- Left wall of the sealed hull of a tracked robot, 215 kg laden. It closes the side of a bent 2 mm steel wrap and is welded to it.
- Datum: the drive axis; positions are (rearward, up) in mm.
- The wrap's outer corners: (-686, 153), (-686, 94), (-578, -64), (74, -64), (125, 92), (22, 153). Its bends have a 4 mm outside radius.
- Passing through: 25 mm shafts at (-422, -29) and (-194, -12); a 22 mm post at (59.3, -24.7); a 70 mm pilot on the datum, with eight M8 screws on an 85 mm circle; four M5 screws at (-177 ± 33, 94 ± 35).
- Behind it, a 10 mm plate centres the pilot and takes four of the M8 screws; the other four pass through it. A 5 mm plate takes the M5 screws. Gussets tie the shafts to the floor.
- Load: up to 2.1 kN from a shaft.
- Rain, mud and hose washing. Mass matters.
- 200 a year.

The wall has to seal the hull and pass shaft loads into the welds, while the plates behind it take the heavy moments. So it can be thin: 2 mm S235, the same as the wrap, laser-cut flat with no bends. It weighs about 2.4 kg, and each further millimetre would add 1.2 kg. Round a 25 mm shaft, 2.1 kN over 79 x 2 mm of edge is 13 MPa.

The outline follows the wrap's outer face, with its four lower corners rounded to 4 mm to match the bends, so the weld runs along a flush edge.

The sheet must not fight the plates for position. Its centre hole is therefore 71 mm round the 70 mm pilot, the M8 holes are 9.5 mm and the M5 holes 6 mm. The shafts and the post get 0.3 mm of clearance, which the weld closes.

The part in CadQuery (millimetres):

```python
"""Left hull side, seen from outside: x runs rearward, y up, and z = 0 is the inner face.

The origin is not the drive axis, which stands at PIVOT, (256, 192): take that off to get the brief's positions.
"""

import math
import cadquery as cq

THIN = 2
BEND_R = 2
CLEAR = {3: 3.4, 4: 4.5, 5: 5.5, 6: 6.6, 8: 9, 12: 12.5, 16: 16.5}
NOSE_Y, TAIL_Y, BELLY_Z, DECK_Z = -430, 278, 128, 345
HULL_PROFILE = [(NOSE_Y, DECK_Z), (NOSE_Y, 286), (-322, BELLY_Z), (330, BELLY_Z), (381, 284), (TAIL_Y, DECK_Z)]
CARRIER = (79, 286)
CROSS_SHAFTS, CROSS_D = [(-166, 163), (62, 180)], 25  # the rear one stands clear of the second road wheel at full bump
PIVOT, ARM_DROOP = (256, 192), 28
REAR_TUBE_ALONG = 64
REAR_TUBE_BORE = 30
STOP_POST_D = 22
STOP_HEAD_D = 18
FLANGE_CIRCLE = 85
PILOT_D = 70
GUIDE_SCREWS = [(y, z) for y in (-33, 33) for z in (-35, 35)]  # from the roller's axis


def polar(centre, length, degrees):
    return centre[0] + length * math.cos(math.radians(degrees)), centre[1] + length * math.sin(math.radians(degrees))


REAR_TUBE = polar(PIVOT, REAR_TUBE_ALONG, -ARM_DROOP)
STOP_POST = polar(REAR_TUBE, (REAR_TUBE_BORE - STOP_HEAD_D) / 2, 90 - ARM_DROOP)

side = (
    cq.Workplane("XY")
    .polyline(HULL_PROFILE)
    .close()
    .extrude(THIN)
    .edges("|Z")
    .filter(lambda e: e.Center().y < DECK_Z - 1)
    .fillet(BEND_R + THIN)
    .pushPoints(CROSS_SHAFTS)  # the holes lie behind the track
    .circle(CROSS_D / 2 + 0.15)
    .cutThruAll()
    .pushPoints([STOP_POST])
    .circle(STOP_POST_D / 2 + 0.15)
    .cutThruAll()
    .pushPoints([(CARRIER[0] + y, CARRIER[1] + z) for y, z in GUIDE_SCREWS])
    .circle(CLEAR[5] / 2 + 0.25)
    .cutThruAll()
    .center(*PIVOT)
    .circle(PILOT_D / 2 + 0.5)
    .cutThruAll()
    .polarArray(FLANGE_CIRCLE / 2, 0, 360, 8)
    .circle(CLEAR[8] / 2 + 0.25)
    .cutThruAll()
)

result = side
```
